- Two of these close the ends of a servo motor's rotor core; 12,000 a year are needed.
- The rotor is balanced by removing metal from them, up to 100 g mm at each end.
- Shaft: 34 mm seat, 5 mm of it free at each end of the core. In front the seat ends at a shoulder 38 mm across.
- Core: an octagon 67 mm across its flats, with magnets on the flats whose ends lie 0.25 mm inside the core's ends.
- The rotor slides through a 79 mm bore when it is fitted.
- The ring must not short the magnets' field, and must stay tight at 100 °C and 3,000 r/min.

The ring needs weight to drill away, and must not carry flux between the magnet ends. Brass is dense, non-magnetic and quick to turn from hollow bar.

At 68 mm across and 5 mm thick, it takes flat-bottomed 6 mm holes 3.5 mm deep at 29 mm radius. Each removes 0.84 g, or 24 g mm. Five side by side correct about 110 g mm, so one face is enough. Sink them with a centre-cutting end mill, which leaves 1.5 mm of brass: the point of a common 118° drill would reach 5.3 mm, through the ring and into the core.

The bore is 33.92 mm, a press fit of 0.08 mm on the seat. Brass outgrows steel by 34 × 8e-6 × 80 = 0.02 mm at 100 °C, so most of the grip remains. A 0.6 mm chamfer on one end of the bore starts the ring on the shaft and clears the corner at the shoulder.

CAD program (build123d, mm):

```python
"""Balance ring."""

from build123d import *

CORE_SEAT_D = 34
BALANCE_D, BALANCE_T, BALANCE_FIT = 68, 5, 0.08


def outline(points, plane=Plane.XY):
    """A closed outline; a third number rounds that corner."""
    with BuildSketch(plane) as sketch:
        Polygon(*[p[:2] for p in points], align=None)
        for x, y, radius in [p for p in points if len(p) > 2]:
            fillet(sketch.vertices().sort_by_distance((x, y, 0))[0], radius)
    return sketch.sketch


def turned(*points):
    """The half section of a round piece, as (radius, z)."""
    return outline(points, Plane.XZ)


BALANCE_OUTSIDE = [(BALANCE_D / 2 - 0.3, BALANCE_T), (BALANCE_D / 2, BALANCE_T - 0.3), (BALANCE_D / 2, 0)]
BALANCE_BORE = [((CORE_SEAT_D - BALANCE_FIT) / 2 + 0.6, BALANCE_T), ((CORE_SEAT_D - BALANCE_FIT) / 2, BALANCE_T - 0.6), ((CORE_SEAT_D - BALANCE_FIT) / 2, 0)]

with BuildPart() as ring:
    revolve(turned(*BALANCE_OUTSIDE, *BALANCE_BORE[::-1]), Axis.Z)

result = ring.part
```
